The power socket of a motor needs a hollow pedestal, 5,000 a year, in which its leads can bend and store some slack, sealed to IP65 at both ends. Below is the housing's flat top, with M3 threads 6.2 deep on a 32 square, a lead hole of 18 centred 7 behind the middle, and an earth screw whose head stands 4.8 high; above is the socket, with a flange 41 square and 3 thick, holes on the same 32 square, and an insert 26 across whose solder cups end 12 below the flange. The same four M3 x 35 screws should clamp socket and pedestal, which also take the push and pull of the cable's plug, and the socket's flange may stand at most 45 above the housing.

The height follows from the screws: 35 less the 3 mm flange and a base of 26.6 leaves 5.4 in the threads, which are 6.2 deep. Between solder cups and housing there are then 14.6 for the leads, or almost 10 over the earth screw.

It is a square tube, die cast in A380, with walls a little over 3 and a column in each corner for a screw. The columns carry the clamping force straight down. The outside has 1 degree of draft and the inside 2, and the core draws out of the foot.

Both ends are faced and get a round recess, 45 across and 0.8 deep, for a gasket 1 thick. The corners outside the recess bear metal to metal. This limits the squeeze, and carries the plug's forces past the rubber.

The part in build123d (millimetres):

```python
"""Connector base."""

from build123d import *

DIE_STOCK = 0.5  # on each end of the casting, for facing
POWER = dict(flange=41, holes=32, seat=45, barrel=34, insert=26, pin=3, cup=4, edge=1.5)
SOCKET_CORNER_R = 3
SOCKET_HOLE = 3.4
GASKET_SQUEEZED = 0.8
BASE_H, BASE_WALL, COLUMN_R, BASE_DRAFT, BASE_CORE_DRAFT = 26.6, 3.5, 3.5, 1, 2


def square(side):
    return [(x * side / 2, y * side / 2) for x, y in ((1, 1), (-1, 1), (-1, -1), (1, -1))]


def socket_room(side, holes, plane):
    """A square opening that leaves a column in each corner for a socket's screws."""
    with BuildSketch(plane) as room:
        Rectangle(side, side)
        with Locations(square(holes)):
            Circle(COLUMN_R, mode=Mode.SUBTRACT)
        fillet(room.vertices(), 2.5)
    return room.sketch


BASE_FOOT = Plane.XY.offset(-DIE_STOCK)


def connector_base_room():
    """The way for the motor leads, as the core forms it."""
    with BuildPart() as room:
        extrude(socket_room(POWER["flange"] - 2 * BASE_WALL + 1, POWER["holes"], BASE_FOOT), BASE_H + 2 * DIE_STOCK, taper=BASE_CORE_DRAFT)
    return room.part


def connector_base_casting():
    with BuildPart() as casting:
        with BuildSketch(BASE_FOOT):
            RectangleRounded(POWER["flange"] + 0.5, POWER["flange"] + 0.5, SOCKET_CORNER_R)
        extrude(amount=BASE_H + 2 * DIE_STOCK, taper=BASE_DRAFT)
        add(connector_base_room(), mode=Mode.SUBTRACT)
    return casting.part


with BuildPart() as base:
    add(connector_base_casting())
    split(bisect_by=Plane.XY, keep=Keep.TOP)
    split(bisect_by=Plane.XY.offset(BASE_H), keep=Keep.BOTTOM)
    with Locations(Plane.YX, Plane.XY.offset(BASE_H)):
        Hole(POWER["seat"] / 2, GASKET_SQUEEZED)
    with Locations([(x, y, BASE_H) for x, y in square(POWER["holes"])]):
        Hole(SOCKET_HOLE / 2)

result = base.part
```
